The guard round a truck's corner scanner is a bent steel U with an open, sloping top, closed by a thin cap. Something inside the guard must hold the cap down and keep the two sides from being squeezed together.

Work in the plane of the sloping rim, measuring down the slope from its upper edge.

- The guard's sides are parallel, 112 mm apart inside, for the first 55 mm; beyond that they curve in.
- The cap is 2 mm thick and lies on the rim.
- Two M5 × 8 screws hold it from above, 37 mm down the slope and 35 mm either side of centre.
- The scanner's lead passes below, so only 15 mm under the rim is free.
- No nut can be reached once the guard is on.
- 300 a year.

A plain bar across the guard answers both needs: it props the sides apart, and it carries the cap's threads. It is laser-cut from S235 and welded in at its ends.

The bar is 112 mm long, so it fits between the sides. It is 24 mm wide, centred on the screws, and lies from 25 to 49 mm down the slope. The sides are still parallel there, so square ends fit without shaping.

Its top is flush with the rim, and the cap rests on both. At 6 mm thick it takes all of the M5 × 8 screw that is left below the cap, and nothing pokes out toward the scanner's lead. It also leaves 9 mm of the free depth unused.

CAD program (CadQuery, mm):

```python
"""Guard bracket. A bar across the guard, under its cap."""

import cadquery as cq

GUARD_R = 59
GUARD_T = 3
CAP_SCREWS = [(37, -35), (37, 35)]
TAB_T = 6

half, middle = GUARD_R - GUARD_T, CAP_SCREWS[0][0]

result = (
    cq.Workplane("XY")
    .workplane(offset=-TAB_T)
    .center(middle, 0)
    .rect(24, 2 * half)
    .extrude(TAB_T)
    .cut(
        cq.Workplane("XY")
        .workplane(offset=-TAB_T)
        .pushPoints(CAP_SCREWS)
        .circle(5 / 2)
        .extrude(TAB_T)
    )
)
```
